This part joins two LR44 cells in series from below and holds them up against their upper contacts. It rides on the battery door of a small toy. Measure from the point on the door's inner face midway between the two cells. It lies 1.8 mm from the middle of the door's length, towards the cell with its minus cap down.
- The cells lie flat, centred 8.4 mm to either side, and are 11.6 mm across.
- Their undersides are 0.65 mm above the door for a full-height cell, and 1.05 mm for the shortest allowed.
- One cell has its minus cap down, 9 mm across and 0.3 mm high. Only the cap may be touched there.
- Two plastic pegs, 1.4 mm across, stand at ±3 mm on the line square to the cells' line; they can be headed over.
- Each cell needs at least 0.5 N, at either height.
- The door is opened many times. A short circuit can reach 0.45 A.
- 500,000 a year.

There is barely 0.65 mm of height, so the spring has to be long and flat. Two arms, 4 mm wide, reach out from a common pad in 0.12 mm stainless 301, stamped, bent and nickel plated.

Fitted, each arm rises at 5 degrees and touches its cell with a bent heel about 8 mm from the middle. That is near the cell's centre, inside the minus cap, and the arm stays low where it passes under the can's edge.

The arms are first bent 9 degrees further, nearly 1 mm at the heel. With EI = 111 N mm² and 6.5 mm free, a full-height cell would get 3 x 111 x 0.97 / 6.5³ = 1.2 N from a rigid root. The pad gives too, so I count on 0.9 N. The shortest cell takes 0.4 mm off that travel and still gets about 0.5 N.

The pad widens to 9 x 3 mm across the arms, with two 1.5 mm holes for the pegs. Two heads stop the bridge from turning on the door.

The part in CadQuery (millimetres):

```python
"""Cell bridge."""

import math
import cadquery as cq

SIDES = (1, -1)  # left, right
BELLY_Z = -5.55
CELL_H = 5.4
WELL_TOP_Z = 0.5
CELL_Z = WELL_TOP_Z - CELL_H
STRIP_T, STRIP_R, PAD_L, WING_L, HEEL_ANGLE, HEEL_L = 0.12, 0.75, 3.6, 3, 35, 0.6  # of bridge and contacts alike
BRIDGE_W = 4
BRIDGE_SPAN = 9
BRIDGE_PEG_X = 3
BRIDGE_ANGLE = 5
PEG_D = 1.4
PEG_PLAY = 0.1


def tongue_length(rise, angle):
    """The straight between root and heel that brings the heel to its cell."""
    return (rise - (2 * STRIP_R + STRIP_T) * (1 - math.cos(math.radians(angle)))) / math.sin(math.radians(angle))


BRIDGE_ARM = [(BRIDGE_ANGLE, tongue_length(CELL_Z - BELLY_Z - STRIP_T, BRIDGE_ANGLE)), (-HEEL_ANGLE, HEEL_L)]


def half_strip(width, bends):
    """A strip from the middle of its pad outward, along x."""
    middle = cq.Workplane("XZ").moveTo(0, STRIP_T / 2).lineTo(PAD_L / 2, STRIP_T / 2)
    heading = 0
    for angle, length in bends:
        chord = 2 * (STRIP_R + STRIP_T / 2) * math.sin(math.radians(abs(angle) / 2))
        slope = math.radians(heading + angle / 2)
        heading += angle
        middle = middle.tangentArcPoint((chord * math.cos(slope), chord * math.sin(slope))).polarLine(length, heading)
    return (
        cq.Workplane("YZ")
        .center(0, STRIP_T / 2)
        .rect(width, STRIP_T)
        .sweep(middle.wire(), transition="transformed")
    )


arm = half_strip(BRIDGE_W, BRIDGE_ARM)

bridge = (
    cq.Workplane("XY")
    .rect(BRIDGE_SPAN, WING_L)
    .pushPoints([(side * BRIDGE_PEG_X, 0) for side in SIDES])
    .circle((PEG_D + PEG_PLAY) / 2)
    .extrude(STRIP_T)
    .union(arm.rotate((0, 0, 0), (0, 0, 1), 90))
    .union(arm.rotate((0, 0, 0), (0, 0, 1), -90))
)

result = bridge
```
